At the end of a run the culture is drawn out of the bioreactor through this pipe. No more than 150 ml may stay behind.

All heights are from the headplate's top face. The pipe slides upright through a gland with a 6.1 mm bore, where a ferrule for 6 mm tube grips it. It is also pulled out upward through the gland. A hose nipple with a flat 8 mm foot and a 4.5 mm bore joins its upper end. When the gland is slack, its top is at +23 mm, and the nipple's foot landing there must stop the pipe before it touches the glass.

The vessel's floor is dished to a 134 mm radius inside, with its lowest point at −256 mm. Under the pipe's outer edge the glass is at −243 mm.

The pipe stands in culture at 37 °C for a week and is steamed at 121 °C. We need 200 a year.

The length decides whether this pipe works: too short leaves culture behind, too long strikes the glass.

With the nipple's foot resting at +23 mm, a pipe of 263.5 mm ends at −240.5 mm. That is 2.5 mm above the glass under its outer edge. The liquid left is then 15.5 mm deep at the centre: π × 15.5² × (134 − 15.5/3) = 97,000 mm³, or about 100 ml against the 150 allowed.

The outside is 6 mm, as the ferrule needs. It is the same over the whole length and the pipe is straight, so it slides to any height and comes out through the gland.

The wall is 1 mm, which leaves a 4 mm bore. The nipple's foot overhangs the pipe by 1 mm all round, and this ledge lands on the gland. The TIG weld in its corner must stay small, or it would hold the foot off.

Seamless or welded tube in 316L suits the culture and the steam. It only has to be sawn to length and deburred.

The part in CadQuery (millimetres):

```python
"""Harvest pipe."""

import cadquery as cq

TUBE = 6
TUBE_WALL = 1
HARVEST_Z = (-232, 31.5)
outer = TUBE
inner = TUBE - 2 * TUBE_WALL
height = HARVEST_Z[1] - HARVEST_Z[0]
z = HARVEST_Z[0]

result = (
    cq.Workplane("XY")
    .workplane(offset=z)
    .circle(outer / 2)
    .circle(inner / 2)
    .extrude(height)
)
```
